The turning flange of a robot joint has an open middle, and a thin rod that carries an angle magnet starts there. One part closes the opening and holds the rod. Datum: the flange's front face.

- Recess in the flange: 16 mm across, 2.5 mm deep; nothing may stand proud of the face.
- Six M1.6 threads in the recess floor, on a 12 mm circle, 3.8 mm deep.
- Behind the recess, an 8 mm bore is free to a depth of 8 mm.
- The rod has a 2.52 mm spigot, 3.2 mm long, and its shoulder must rest 5.5 mm behind the face.
- The rod turns with the flange without slip, against a small bearing's drag only.
- Cap and rod are pulled out together for service.
- Visible on the robot; 1,500 a year.

The rod's shoulder has to sit 5.5 mm deep, while the recess gives a disc only 2.5 mm thick. A boss, 6 mm across and 3 mm long, makes up the difference and stands in the 8 mm bore with 1 mm around it.

The boss lets the reamed 2.5 mm hole go 3.6 mm deep. The spigot is pressed in by 0.02 mm and meets its shoulder before the hole's floor, so the boss's end face sets the magnet's position.

The disc is 15.94 mm across, which lets it lift out of the recess. Counterbores, 3.2 mm wide and 1.7 mm deep, sink the 1.6 mm screw heads and leave 0.8 mm beneath them.

The cap lies flush with 0.03 mm around it, and once the screws are out there is nothing to grip. So two M2 threads run through the disc, opposite each other on the 12 mm circle and midway between screw holes, with 0.5 mm of metal between thread and counterbore. Two M2 screws turned into them push off the recess floor, then serve as handles.

Disc and recess are both drawn at 2.5 mm, and with the usual ±0.1 mm on each the disc could stand 0.2 mm proud. So the disc is held between 2.4 and 2.5 mm thick, and the flange's designer is asked for a recess between 2.5 and 2.6 mm deep, both measured after anodising. The disc then lies between flush and 0.2 mm below the face.

The load is slight, so 6061 aluminium does, anodised black. It is turned, and the rod's hole is reamed in the same chucking to keep the rod straight. The screw holes are milled, and the two M2 threads are drilled 1.6 mm and tapped.

The model, in OpenSCAD:

```openscad
// Centre cap.

$fn = 96;
eps = 0.01;

CLEAR_M1_6 = 1.8;  // ISO 273, medium
DRILL_POINT = 140;
REAM_STOCK = 0.2;

LEAD = 0.3;
CAP_D = 16;
CAP_T = 2.5;  // held to 2.4 to 2.5 after anodising, so that it can't stand proud of a recess of 2.5 to 2.6
CAP_PLAY = 0.06;
CAP_CIRCLE = 12;
CAP_COUNTERBORE = [3.2, 1.7];  // diameter, depth
CAP_BOSS = [6, 3];  // diameter, length
JACK_THREAD = 2;  // M2, right through the disc; drawn at the thread's outside diameter
ROD_SEAT = [2.5, 3.6];  // diameter, depth
CAP_L = CAP_T + CAP_BOSS[1];
FRONT_EDGE = 0.1;
JACK_SINK = 0.1;

// The turned blank: disc and boss, front face at z = 0.
module blank() {
    r = (CAP_D - CAP_PLAY) / 2;
    boss_r = CAP_BOSS[0] / 2;
    rotate_extrude()
        polygon([
            [0, 0],
            [r - FRONT_EDGE, 0],
            [r, FRONT_EDGE],
            [r, CAP_T - LEAD],
            [r - LEAD, CAP_T],
            [boss_r, CAP_T],
            [boss_r, CAP_L - LEAD],
            [boss_r - LEAD, CAP_L],
            [0, CAP_L]
        ]);
}

// A reamed hole from z = 0 down, with its countersink and the drill's point.
module reamed_hole(d, depth) {
    drill = d - REAM_STOCK;
    drill_depth = depth + 0.6;
    mouth = d + 0.3;
    point = drill / 2 / tan(DRILL_POINT / 2);
    rotate_extrude()
        polygon([
            [0, eps],
            [mouth / 2, eps],
            [mouth / 2, 0],
            [d / 2, -(mouth - d) / 2],
            [d / 2, -depth],
            [drill / 2, -depth],
            [drill / 2, -drill_depth],
            [0, -drill_depth - point]
        ]);
}

// A screw hole through the disc, counterbored from the front.
module screw_hole() {
    translate([0, 0, -eps]) {
        cylinder(d = CLEAR_M1_6, h = CAP_T + 2 * eps);
        cylinder(d = CAP_COUNTERBORE[0], h = CAP_COUNTERBORE[1] + eps);
    }
}

// A jacking thread through the disc, countersunk at the front.
module jack_hole() {
    r = JACK_THREAD / 2;
    translate([0, 0, -eps]) {
        cylinder(r = r, h = CAP_T + 2 * eps);
        cylinder(r1 = r + JACK_SINK + eps, r2 = r, h = JACK_SINK + eps);
    }
}

difference() {
    blank();
    for (a = [0 : 60 : 300])
        rotate([0, 0, a]) translate([CAP_CIRCLE / 2, 0, 0]) screw_hole();
    for (a = [-30, 150])  // midway between screw holes
        rotate([0, 0, a]) translate([CAP_CIRCLE / 2, 0, 0]) jack_hole();
    translate([0, 0, CAP_L]) reamed_hole(ROD_SEAT[0], ROD_SEAT[1]);
}
```
